The cover of a flow controller is made of two shells, and this rear one closes the back, fills the top behind the circuit board's live card edge and takes the only screw that holds the cover. From the centre of the block's top (76 x 28.5 mm), with x towards the inlet, y to the rear and z up, the front shell is 76 mm wide and 87 mm high, rounded by 8 mm over the outlet and bevelled over the inlet, and ends at y = -3.25 mm with a 1.1 mm lip, 1.3 mm inside its outline, that reaches y = -0.25 mm; the 1.6 mm board passes the top at y = -7.2 mm, 27.5 mm wide about x = 10.8 mm. An M3 countersunk screw enters a 6 mm wide pillar at x = -8, y = 0, z = 84.55 mm, a trimmer needs access at x = 25.8, y = 0, a pull of 100 N on the plug can reach that screw through the cover, the unit may be 35 mm wide, and we make 3,000 a year.

A live card edge wants an insulating cover, and 3,000 a year carry a mould. PC-ABS is tough and can be cemented to the front shell. The walls are 2.4 mm with 0.6° of draft, so the shell leaves the mould to the front.

Its rim starts at y = -2.25 mm, which leaves a 1 mm shadow gap at the seam. A rebate 2 mm deep takes the front shell's lip with 0.15 mm of play for cement.

A tab runs forward from the top to 0.25 mm behind the board. Its underside has a 45° lead-in, so the cover finds the board as it is lowered. The tab's wide root also keeps the screw's 6 mm countersink whole in this shell. A 100 N pull on the plug tips the cover about its outlet edge, so the screw must hold 100 x 48.8 / 30 = 163 N. That presses there with 163 / 19.2 mm² = 8.5 MPa, and two ribs, 31 mm high, lead it into the rear wall. They stand 8.5 mm apart and clear the pillar. The joint under this pull is to be tested.

One slide forms the tab's top, the screw hole and the 3 mm trimmer hole.

The model, in CadQuery:

```python
"""Rear shell."""

import math

import cadquery as cq

CLEAR = {2.5: 2.7, 3: 3.4}  # clearance holes
EDGE = 0.3
BLOCK_L = 76
BLOCK_W = 28.5
SCREW_M = 3
SLIP = 0.05  # gap between the pillar's top and the cover
CARD_X = 10.8
COVER_H, SHOULDER_R, BEVEL_W, BEVEL_DEPTH = 87, 8, 6.5, 2
BAND_H, BULGE = 15, 1.5
SEAM_Y, SEAM_GAP = -3.25, 1
WALL, DRAFT, LIP_T, LAP, LAP_PLAY = 2.4, 0.6, 1.1, 2, 0.15
GATE_W, CORNER_R, RIB_T, RIB_H, RIB_SPAN = 5, 0.6, 1.5, 31, 10
GROOVES, GROOVE_W, GROOVE_DEPTH = (7, 13), 0.7, 0.35
CHEVRONS, CHEVRON_L = (-6.5, 23.5), 2.5
LABEL_L, LABEL_Y, LABEL_R = 55, 5.5, 2.5  # recess in the top, open to the rear
TAB_X = (-11.7, 30)  # root of the rear shell's tab, which closes the card slot
PILLAR_X, HEAD_D, TRIM_X, TRIM_D = -8, 6, 25.8, 3
BOARD_Y = -7.2
BOARD_T = 1.6
TONGUE_W = 27.5
SLOT_PLAY = 0.25
SLOT_LEAD = 1.2
PILLAR_L = COVER_H - WALL - SLIP  # the cover's rim lands on the block first


def upright(y):
    """The plane at y that shows x and z; its normal points to the front."""
    return cq.Workplane("XZ", origin=(0, y, 0))


def over_draft(y, z):
    """The space over a plane through y and z that falls to the rear by the draft."""
    return (
        cq.Workplane("XY", origin=(0, y, z))
        .transformed(rotate=(-DRAFT, 0, 0))
        .rect(2 * BLOCK_L, 2 * BLOCK_L)
        .extrude(2 * WALL)
    )


def cover_outline(inset, foot):
    """The cover from the front: a round shoulder over the valve, a bevel over the inlet."""
    x, top, r = BLOCK_L / 2 - inset, COVER_H - inset, SHOULDER_R - inset
    return (
        upright(SEAM_Y + SEAM_GAP)
        .moveTo(-x, foot)
        .lineTo(x, foot)
        .lineTo(x, COVER_H - BEVEL_W)
        .lineTo(x - BEVEL_DEPTH * (1 - inset / BEVEL_W), top)
        .lineTo(-x + r, top)
        .tangentArcPoint((-x, top - r), relative=False)
        .close()
    )


def round_floor(form):
    """Rounds a hollow where its floor meets the walls."""

    def at_floor(edge):
        c = edge.Center()
        return (
            abs(c.y - SEAM_Y) > 2 * WALL
            and abs(edge.tangentAt(0.5).y) < 0.9
            and c.z > 0
            and (abs(c.x) > BLOCK_L / 2 - 2 * WALL or c.z > COVER_H - 2 * WALL)
        )

    return form.edges().filter(at_floor).fillet(CORNER_R)


def rear_form(inset=0, foot=0):
    depth = BLOCK_W / 2 - SEAM_Y - SEAM_GAP - inset
    back, low = SEAM_Y + SEAM_GAP + depth, BAND_H + inset
    lean = math.tan(math.radians(DRAFT))
    # the bulge ends over the flow band
    band = (
        cq.Workplane("YZ")
        .polyline([
            (back, foot - 1),
            (back + 2 * BULGE, foot - 1),
            (back + 2 * BULGE, low + (depth + 2 * BULGE) * lean),
            (back, low + depth * lean),
        ])
        .close()
        .extrude(BLOCK_L, both=True)
    )
    form = cover_outline(inset, foot).extrude(-(depth + BULGE), taper=DRAFT).cut(band)
    if inset == WALL:
        form = round_floor(form)
    return form


def flow_band():
    """What two grooves round a shell and the chevrons between them take away."""
    low, high = GROOVES
    face_y = BLOCK_W / 2
    band = (
        upright(face_y)
        .pushPoints([(0, z) for z in GROOVES])
        .rect(BLOCK_L + 2, GROOVE_W)
        .extrude(face_y - SEAM_Y, taper=DRAFT)
    )
    for x in CHEVRONS:
        stroke = [(x + CHEVRON_L, low), (x, (low + high) / 2), (x + CHEVRON_L, high)]
        outline = [(u + 0.4, z) for u, z in stroke] + [(u - 0.4, z) for u, z in stroke[::-1]]
        band = band.union(upright(face_y).polyline(outline).close().extrude(GROOVE_DEPTH, both=True))
    return band.cut(rear_form(GROOVE_DEPTH))


def tab_outline():
    """The rear shell's tab from above, from behind the lap to the back of the board."""
    (left, right), half = TAB_X, TONGUE_W / 2 + SLOT_PLAY
    root, tip = SEAM_Y + SEAM_GAP, BOARD_Y + BOARD_T / 2 + SLOT_PLAY
    return [(left, root + LAP), (left, root), (CARD_X - half, tip), (CARD_X + half, tip),
            (right, root), (right, root + LAP)]


def slot_lead_in():
    """The funnel under the card slot, by which the cover finds the board."""
    height = SLOT_LEAD + EDGE
    top = BOARD_T / 2 + SLOT_PLAY
    return (
        cq.Workplane("YZ", origin=(CARD_X, BOARD_Y, COVER_H - WALL - EDGE))
        .polyline([(-top - height, 0), (top + height, 0), (top, height), (-top, height)])
        .close()
        .extrude(TONGUE_W / 2 + 2 * SLOT_PLAY, both=True)
    )


def rebate():
    """The room in the rear shell for the front shell's lip."""
    scar = (  # clears the gate scar on the lip
        cq.Workplane("XY", origin=(BLOCK_L / 2 - WALL, SEAM_Y + SEAM_GAP + LAP, 0))
        .box(2 * (LIP_T + LAP_PLAY), 2 * EDGE, GATE_W + 1, centered=(True, True, False))
    )
    return cover_outline(WALL - LIP_T - LAP_PLAY, 0).extrude(-LAP).union(scar)


def slot_tab():
    return (
        cq.Workplane("XY", origin=(0, 0, COVER_H))
        .polyline(tab_outline())
        .close()
        .extrude(-2 * WALL)
        .intersect(over_draft(SEAM_Y + SEAM_GAP, COVER_H - WALL))  # carries on the ceiling's draft
        .cut(slot_lead_in())
    )


def pillar_ribs():
    """Two ribs lead the cover screw's pull into the rear wall."""
    back = BLOCK_W / 2 + BULGE - WALL
    return (
        upright(back)
        .center(PILLAR_X, PILLAR_L + EDGE - RIB_H / 2)
        .rarray(RIB_SPAN, 1, 2, 1)
        .rect(RIB_T, RIB_H)
        .extrude(back - SEAM_Y - SEAM_GAP, taper=DRAFT)
    )


def label_recess():
    return (
        cq.Workplane("XY", origin=(0, LABEL_Y + BLOCK_W / 2, COVER_H))
        .rect(LABEL_L, BLOCK_W)
        .extrude(-WALL)
        .edges("|Z")
        .fillet(LABEL_R)
        .intersect(over_draft(LABEL_Y, COVER_H - GROOVE_DEPTH))
    )


shell = (
    rear_form()
    .cut(rear_form(WALL, -WALL))
    .union(pillar_ribs())
    .cut(rebate())
    .union(slot_tab())
)

# The cover screw's countersunk hole, and the hole over the zero trimmer.
shell = (
    shell.copyWorkplane(cq.Workplane("XY", origin=(0, 0, COVER_H)))
    .pushPoints([(PILLAR_X, 0)])
    .cskHole(CLEAR[SCREW_M], HEAD_D, 90, depth=WALL + EDGE)
    .pushPoints([(TRIM_X, 0)])
    .hole(TRIM_D, depth=WALL + EDGE)
)

result = shell.cut(label_recess()).cut(flow_band())
```
